This upright joins the limb socket of an unpowered climbing prosthesis to its sprung foot. Datum: ankle axis; x rearward, z up, angles from x.

- **Foot link:** 11 mm thick, hub radius 29.5, swings 32°. Stop faces: on the 67° radius, and 5 mm past the 140° radius.
- **Two side discs:** 31 mm spigots, 44.6 mm rims seated 9.2 mm off centre, 46 mm seals, 2 mm dowels at radius 19.5, 80°.
- **Spring:** end 11.4 × 10.6, 18.3 mm out along the 140° radius, bottoming 26 mm past it; bulges to 14.6 × 11.1; 4 kN.
- **Cross pin:** 5 mm, at x −11.1, z −16; 4 kN.
- **Socket plate:** sits at z 232, saddle 20.1 mm wide; M5 screws at x −10 and 22, y ±5. An 8 mm well at x 6 clears the liner's pin.
- **Guard:** hangs on the front at z 254; notch 20.2 mm.
- **Loads at the toe, x −127, z −66:** 1 kN up or 300 N sideways.
- 100 a year.

The toe load bends the upright all along its length, and the side load twists it, so I want one piece without joints. It is milled from 7075 plate from both sides, which needs no tooling at 100 a year.

It is 20 mm wide to fill the saddle and about 21 mm deep at the waist. There, 1 kN acts about 105 mm away and gives some 95 MPa. Side pockets save mass but stop at 5 mm deep: the 10 mm web left between them carries the twist.

A T-slot cutter opens a 12 mm fork for the link, leaving 4 mm cheeks, or 3.2 mm under the discs. The fork ends in the toe-down face. A slanted pocket forms the toe-up stop, and behind it the spring's room, with a 2 mm deep seat that grips the bar's end.

At the top, the head runs back under the whole plate. A horn rises in front to a pointed arch, on which the guard's notch rests.

CAD program (CadQuery, mm):

```python
"""Shank."""

import math
import cadquery as cq

HUB_R = 28.5
FORK_GAP = 12
LEAD_IN = 0.3
DISC_SEAT = 9.2
SEAL_BORE = 44
SEAL_GAP = 0.8
SPIGOT_D = 31
DOWEL_D = 2
DOWEL_R = 19.5
DOWEL_HOLE_L = 2.5
DOWEL_ANGLE = 80  # in the bridge over the axle, between the spring's pocket and the toe-down stop
FORK_LIP_AT = 155  # where the fork's slot ends on the shin
STOP_AT, STOP_AHEAD, NOSE_ROOM_R = 140, 5, 31.6  # the link's nose passes under that lip to the toe-up stop, which lies so far past the radial plane at that angle
SHOULDER_AT = 67  # the toe-down stop faces of link and fork lie on this radial plane
SPRING_ARM = 18.3
SPRING_FLOOR = 26
SPRING_SEAT_W, SPRING_SEAT_T, SPRING_SEAT_L = 11.4, 10.6, 2  # the seat grips its square end by the edges
SPRING_ROOM_FROM, SPRING_ROOM_TO, SPRING_ROOM_W, SPRING_ROOM_R = 10, 26.6, 11.8, 5.2  # the bulge fills 85% of this pocket
BUFFER_ARM = 19
ANVIL_AT = 248
ANVIL_PIN_D = 5
ANVIL_PIN_BEHIND = 4.3
SHANK_W, SHANK_EDGE_R = 20, 2
SHIN_LEAN, SHIN_BLEND, SHIN_RISE, SHIN_BOW, SHIN_TOP = 2.4, (60, -17), 41, (1000, -2.8), 256  # the front edge leans out from the hub, then bows back
CROWN_R, CROWN_EDGE_R, CROWN_SKIM, CROWN_RUN_OUT = 24, 1.5, 0.2, 0.1  # the shin is crowned across
CALF_FROM = 47  # angle on the hub where the rear edge leaves it
CALF = [(96, -43.5), (430, -14), (18, -55)]  # radius and sweep of each arc
HEAD_TOP, HORN_TOP_X, HORN_ROOT_X, HORN_ROOT_R = 232, -26, -20.5, 5.5
HEAD_UNDER, HEAD_KNEE_X, HEAD_KNEE_R, HEAD_BACK, HEAD_TAIL_T = 214, 18.5, 10, 29.5, 8  # the head runs back under the whole base of the socket plate
ARCH_FROM, ARCH_SHOULDER = 238, (5, 252)
RIM_W, SHIN_RIM_W, POCKET_CORNER_R, POCKET_RIM_R = 3.6, 4.6, 3.2, 1
POCKET_DEPTH, POCKET_FLOOR_R = 5, 3  # the 10 web between the pockets carries the twist of edging
POCKET_HUB_R, POCKET_TOP_AT, POCKET_TOP_R = 35.5, (8, 241), 45.6
SOCKET_SCREW_D = 5
SOCKET_TAP_L = 10.8
LOCK_X = 6
PIN_WELL_D, PIN_WELL_L = 8, 13
PLATE_SCREW_X = 16
PLATE_SCREW_Y = 5
SOCKET_SCREWS = [(LOCK_X + x, y) for x in (-PLATE_SCREW_X, PLATE_SCREW_X) for y in (-PLATE_SCREW_Y, PLATE_SCREW_Y)]


def polar(radius, angle, centre=(0, 0)):
    a = math.radians(angle)
    return centre[0] + radius * math.cos(a), centre[1] + radius * math.sin(a)


def bearing(start, end):
    """The angle at which one point is seen from another."""
    return math.degrees(math.atan2(end[1] - start[1], end[0] - start[0]))


def in_leg(point, y=0.0):
    """A point of the side view, in space."""
    return cq.Vector(point[0], y, point[1])


def side_plane(y):
    """A workplane across the axle, at that y; it faces -y."""
    return cq.Workplane("XZ", origin=(0, y, 0))


def radial_plane(ahead):
    """A workplane so far past the radial plane at STOP_AT; x runs outward, z into the shank."""
    normal = STOP_AT - 90
    return cq.Workplane(cq.Plane(in_leg(polar(ahead, normal)), in_leg(polar(1, STOP_AT)), in_leg(polar(1, normal))))


def arc_chain(start, heading, arcs):
    """Start, middle and end of arcs that flow one from the other, each given by its radius and its sweep to the left."""
    chain = []
    for radius, sweep in arcs:
        inward = heading + math.copysign(90, sweep)
        centre = polar(radius, inward, start)
        chain.append([polar(-radius, inward + sweep * k / 2, centre) for k in range(3)])
        start, heading = chain[-1][2], heading + sweep
    return chain


leaves = 180 + SHIN_LEAN - SHIN_BLEND[1]
blend, = arc_chain(polar(HUB_R, leaves), leaves - 90, [SHIN_BLEND])
bow, = arc_chain(polar(SHIN_RISE, 90 + SHIN_LEAN, blend[2]), 90 + SHIN_LEAN, [SHIN_BOW])
calf = arc_chain(polar(HUB_R, CALF_FROM), CALF_FROM + 90, CALF)
top_heading = 90 + SHIN_LEAN + SHIN_BOW[1]

HORN_TIP = polar((SHIN_TOP - bow[2][1]) / math.sin(math.radians(top_heading)), top_heading, bow[2])
FLARE_TIP = calf[-1][2]
DOWEL = polar(DOWEL_R, DOWEL_ANGLE)
ANVIL_PIN_AT = polar(-ANVIL_PIN_BEHIND, ANVIL_AT + 90, polar(BUFFER_ARM, ANVIL_AT))


def shank_edge(plane):
    """The shank's visible edge in the side view: down the shin, round the hub and up the hollow back."""
    edge = (
        plane.moveTo(*HORN_TIP)
        .lineTo(*bow[2])
        .threePointArc(bow[1], bow[0])
        .lineTo(*blend[2])
        .threePointArc(blend[1], blend[0])
        .threePointArc((0, -HUB_R), calf[0][0])
    )
    for _, middle, end in calf:
        edge = edge.threePointArc(middle, end)
    return edge


def shin_rim(point, inward):
    """The point of the pocket's front side that belongs to a point of the shin."""
    x, y = polar(RIM_W, inward, point)
    return x + SHIN_RIM_W - RIM_W, y


def front_corner(end, end_r, point, inward, up):
    """Where a corner's rounding meets the pocket's straight front side and its round end."""
    x, y = shin_rim(point, inward)
    a = math.radians(inward)
    across = (x - end[0]) * math.cos(a) + (y - end[1]) * math.sin(a) + POCKET_CORNER_R
    along = up * math.sqrt((end_r + POCKET_CORNER_R) ** 2 - across**2)
    centre = polar(along, inward + 90, polar(across, inward, end))
    return polar(-POCKET_CORNER_R, inward, centre), polar(end_r, bearing(end, centre), end)


def rear_corner(end, end_r, hollow, hollow_r, up):
    """Where a corner's rounding meets the pocket's hollow rear side and its round end."""
    apart, angle = math.dist(end, hollow), bearing(end, hollow)
    reach = end_r + POCKET_CORNER_R
    across = (reach**2 - (hollow_r + POCKET_CORNER_R) ** 2 + apart**2) / (2 * apart)
    along = up * math.sqrt(reach**2 - across**2)
    centre = polar(along, angle + 90, polar(across, angle, end))
    return polar(hollow_r, bearing(hollow, centre), hollow), polar(end_r, bearing(end, centre), end)


def shank_pocket(plane):
    # headings of the rear edge where its arcs start
    first = CALF_FROM + 90
    second = first + CALF[0][1]
    third = second + CALF[1][1]
    low_hollow = polar(CALF[0][0], first - 90, calf[0][0])
    high_hollow = polar(CALF[2][0], third - 90, calf[2][0])

    front_low, hub_front = front_corner((0, 0), POCKET_HUB_R, bow[0], SHIN_LEAN, 1)
    front_high, top_front = front_corner(POCKET_TOP_AT, POCKET_TOP_R, bow[2], top_heading - 90, -1)
    rear_low, hub_rear = rear_corner((0, 0), POCKET_HUB_R, low_hollow, CALF[0][0] + RIM_W, 1)
    rear_high, top_rear = rear_corner(POCKET_TOP_AT, POCKET_TOP_R, high_hollow, CALF[2][0] + RIM_W, -1)

    outline = (
        plane.moveTo(*front_low)
        .lineTo(*shin_rim(bow[0], SHIN_LEAN))
        .tangentArcPoint(shin_rim(bow[2], top_heading - 90), relative=False)
        .lineTo(*front_high)
    )
    for point in [
        top_front,
        top_rear,
        rear_high,
        polar(RIM_W, third + 90, calf[2][0]),
        polar(RIM_W, second + 90, calf[1][0]),
        rear_low,
        hub_rear,
        hub_front,
        front_low,
    ]:
        outline = outline.tangentArcPoint(point, relative=False)
    return outline.close()


def crown():
    """The shin's section, with x running back from its front."""
    return (
        cq.Sketch()
        .push([(CROWN_SKIM + CROWN_R, 0)])
        .circle(CROWN_R)
        .reset()
        .rect(CROWN_R, SHANK_W + 2 * CROWN_RUN_OUT, mode="i")
        .vertices("<X")
        .fillet(CROWN_EDGE_R)
    )


def arch(foot=ARCH_FROM - 60):
    """The pointed arch in which the shank ends on the shin, seen from the front."""
    y, z = ARCH_SHOULDER
    return (
        cq.Workplane("YZ")
        .moveTo(half, foot)
        .lineTo(half, ARCH_FROM)
        .tangentArcPoint((y, z), relative=False)
        .tangentArcPoint((-y, z), relative=False)
        .tangentArcPoint((-half, ARCH_FROM), relative=False)
        .lineTo(-half, foot)
        .close()
    )


def over_axle(angle):
    """The sector over the axle, from a radial face at that angle back to the toe-down stop."""
    reach = 2 * HUB_R
    return [(0, 0), polar(reach, SHOULDER_AT), (-reach, reach), polar(reach, angle)]


def fork_pocket(reach):
    """A pocket between the fork's cheeks, square to the toe-up stop, that reaches so far from the axle."""
    return (
        cq.Sketch()
        .push([((SPRING_ROOM_FROM + reach) / 2, 0)])
        .rect(reach - SPRING_ROOM_FROM, SPRING_ROOM_W)
        .reset()
        .vertices()
        .fillet(SPRING_ROOM_R)
    )


def spring_seat():
    return (
        cq.Sketch()
        .push([(SPRING_ARM, 0)])
        .rect(SPRING_SEAT_W, SPRING_SEAT_T)
        .reset()
        .vertices()
        .fillet(SPRING_ROOM_R)
    )


half = SHANK_W / 2
shank = (
    shank_edge(side_plane(half))
    .lineTo(FLARE_TIP[0], HEAD_UNDER)
    .lineTo(HEAD_KNEE_X, HEAD_UNDER)
    .lineTo(HEAD_BACK, HEAD_TOP - HEAD_TAIL_T)
    .lineTo(HEAD_BACK, HEAD_TOP)
    .lineTo(HORN_ROOT_X, HEAD_TOP)
    .lineTo(HORN_TOP_X, SHIN_TOP)
    .close()
    .extrude(SHANK_W)
)
for x, z, radius in [
    (FLARE_TIP[0], HEAD_UNDER, HORN_ROOT_R),
    (HEAD_KNEE_X, HEAD_UNDER, HEAD_KNEE_R),
    (HORN_ROOT_X, HEAD_TOP, HORN_ROOT_R),
]:
    shank = shank.edges(cq.selectors.NearestToPointSelector((x, 0, z))).fillet(radius)
shank = (
    shank.edges("<Y or >Y")
    .filter(lambda e: min(v.Z for v in e.Vertices()) < FLARE_TIP[1] - 1)
    .fillet(SHANK_EDGE_R)
)

# pockets that leave an I-section
for y in (half, POCKET_DEPTH - half):
    shank = shank.cut(shank_pocket(side_plane(y)).extrude(POCKET_DEPTH))
rims = [e for f in shank.faces("<Y or >Y").vals() for e in f.innerWires()[0].Edges()]
shank = shank.newObject(rims).fillet(POCKET_RIM_R)
shank = (
    shank.faces("|Y")
    .filter(lambda f: abs(f.Center().y) < half - 1)
    .edges()
    .fillet(POCKET_FLOOR_R)
)

# fork, from its lip round to the toe-down stop
bridge = side_plane(FORK_GAP / 2).polyline(over_axle(FORK_LIP_AT)).close().extrude(FORK_GAP)
shank = shank.cut(side_plane(FORK_GAP / 2).circle(1.5 * HUB_R).extrude(FORK_GAP).cut(bridge))

# crown and arch
shin_start = polar(-HUB_R, 90 + SHIN_LEAN, blend[2])
shin = (
    cq.Workplane("XZ")
    .moveTo(*shin_start)
    .lineTo(*bow[0])
    .threePointArc(bow[1], bow[2])
    .lineTo(*polar(CROWN_EDGE_R, top_heading, HORN_TIP))
)
across = cq.Plane(in_leg(shin_start), in_leg(polar(1, SHIN_LEAN)), in_leg(polar(1, 90 + SHIN_LEAN)))
skim = cq.Sketch().rect(2 * RIM_W, 2 * SHANK_W).face(crown(), mode="s")
shank = shank.cut(cq.Workplane(across).placeSketch(skim).sweep(shin, transition="transformed"))
shank = shank.cut(
    cq.Workplane("YZ")
    .center(0, ARCH_FROM + SHANK_W)
    .rect(2 * SHANK_W, 2 * SHANK_W)
    .extrude(-2 * SHANK_W)
    .cut(arch().extrude(-2 * SHANK_W))
)

# spigot bore, disc seats, dowel holes and the cross pin's hole
shank = shank.cut(side_plane(half).circle(SPIGOT_D / 2).extrude(SHANK_W))
for y in (half, -DISC_SEAT):
    shank = shank.cut(side_plane(y).circle(SEAL_BORE / 2 + SEAL_GAP).extrude(half - DISC_SEAT))
shank = (
    shank.edges("%CIRCLE")
    .filter(lambda e: abs(2 * e.radius() - SPIGOT_D) < 0.01 and abs(e.Center().y) > FORK_GAP / 2 + 1)
    .chamfer(LEAD_IN)
)
for side in (-1, 1):
    shank = shank.cut(side_plane(side * DISC_SEAT).moveTo(*DOWEL).circle(DOWEL_D / 2).extrude(side * DOWEL_HOLE_L))
shank = (
    shank.copyWorkplane(side_plane(-DISC_SEAT))
    .pushPoints([ANVIL_PIN_AT])
    .cskHole(ANVIL_PIN_D, ANVIL_PIN_D + 2 * LEAD_IN, 90, SHANK_W)
)

# room for the link's nose, whose floor is the toe-up stop; pocket and seat of the spring
shank = (
    shank.cut(radial_plane(STOP_AHEAD).placeSketch(fork_pocket(NOSE_ROOM_R)).extrude(-HUB_R))
    .cut(radial_plane(STOP_AHEAD).placeSketch(fork_pocket(SPRING_ROOM_TO)).extrude(SPRING_FLOOR - SPRING_SEAT_L - STOP_AHEAD))
    .cut(radial_plane(SPRING_FLOOR).placeSketch(spring_seat()).extrude(-SPRING_SEAT_L))
)

# tapped holes for the socket, and a well for the liner's pin
head = cq.Workplane("XY", origin=(0, 0, HEAD_TOP))
shank = shank.copyWorkplane(head).pushPoints(SOCKET_SCREWS).hole(SOCKET_SCREW_D, SOCKET_TAP_L)
shank = shank.copyWorkplane(head).pushPoints([(LOCK_X, 0)]).hole(PIN_WELL_D, PIN_WELL_L)

result = shank
```
